At the foot of a forklift's mast, one cross piece joins the two fixed rails and takes the thrust of both lift cylinders. Datum: x from the mast's centre, y forward from the rails' centreline.

- Rails: rear faces at y −70, from x 290 to 350 on each side.
- Cylinders: one M12 thread in each foot, at x ±210, y −140. Thrust 26.5 kN each at the relief valve.
- A hose block is held by M6 screws at x 0, y −122 and −158; a height encoder by M6 at y −108, x −130 and −40.
- An upright web, 12 mm thick and 150 high, stands along the rear at y −200. Foot plates stand on the tie from x 325 to 350.
- The moving mast comes down in front, between the rails, with its back at y −70 and its sides at x ±285, 5 mm from the rails. Keep 15 mm clear behind its back, and come no nearer to its sides than the rails do.
- 200 a year, for indoor use.

Each cylinder pushes down 115 mm inside a foot plate: 26.5 kN × 115 mm = 3.0 kN m. A 25 mm plate, 108 mm deep there, would carry that alone at about 310 MPa through the cylinder's screw hole. That is inside S355's yield but too close to it. Welded to the 150 mm web it works as the flange of a much deeper section, and the bending stress falls below 50 MPa. Some twist comes on top, because the cylinders stand ahead of the web.

The plate is 700 mm wide, flush with the rails' outer faces. It reaches forward to y −70 only behind the rails, where it is welded. Between them its edge steps back to −92, which leaves 22 mm behind the moving mast. At the mast's sides the plate ends flush with the rails' inner edges, and so leaves the same 5 mm as they do.

It is laser cut, drilled and tapped: 13.5 mm holes for the cylinder screws and four M6 threads for the hose block and encoder.

The model, in OpenSCAD:

```openscad
// Bottom tie.

$fn = 96;

SIDES = [-1, 1];
CLEAR_12 = 13.5;  // M12 clearance hole, ISO 273 medium

CHANNEL = [140, 60];  // depth, flange
MAST_Y = 0;
MAST_BACK = MAST_Y - CHANNEL[0] / 2;
OUTER_X = 350;
FLANGE_TIP = OUTER_X - CHANNEL[1];
TIE_T = 25;
TIE_CLEAR = -92;
TIE_BOTTOM = -200;
NOTCH_R = 10;
RAM_AT = [210, -140];
TEE_AT = [0, RAM_AT[1]];
WIRE_AT = [-85, -108];
WIRE_SCREWS = [for (s = SIDES) [s * 45, 0]];
TEE_SCREWS = [for (s = SIDES) [0, s * 18]];
SCREW_D = 6;
eps = 0.1;

module discs(points, diameter) {
    for (p = points)
        translate(p) circle(d = diameter);
}

// The tie's outline, with the inner corners of its notch rounded.
module shape() {
    offset(r = -NOTCH_R) offset(delta = NOTCH_R)
        difference() {
            translate([-OUTER_X, TIE_BOTTOM])
                square([2 * OUTER_X, MAST_BACK - TIE_BOTTOM]);
            translate([-FLANGE_TIP, TIE_CLEAR])
                square([2 * FLANGE_TIP, MAST_BACK - TIE_CLEAR + eps]);
        }
}

linear_extrude(height = TIE_T)
    difference() {
        shape();
        discs([for (s = SIDES) [s * RAM_AT[0], RAM_AT[1]]], CLEAR_12);
        translate(TEE_AT) discs(TEE_SCREWS, SCREW_D);
        translate(WIRE_AT) discs(WIRE_SCREWS, SCREW_D);
    }
```
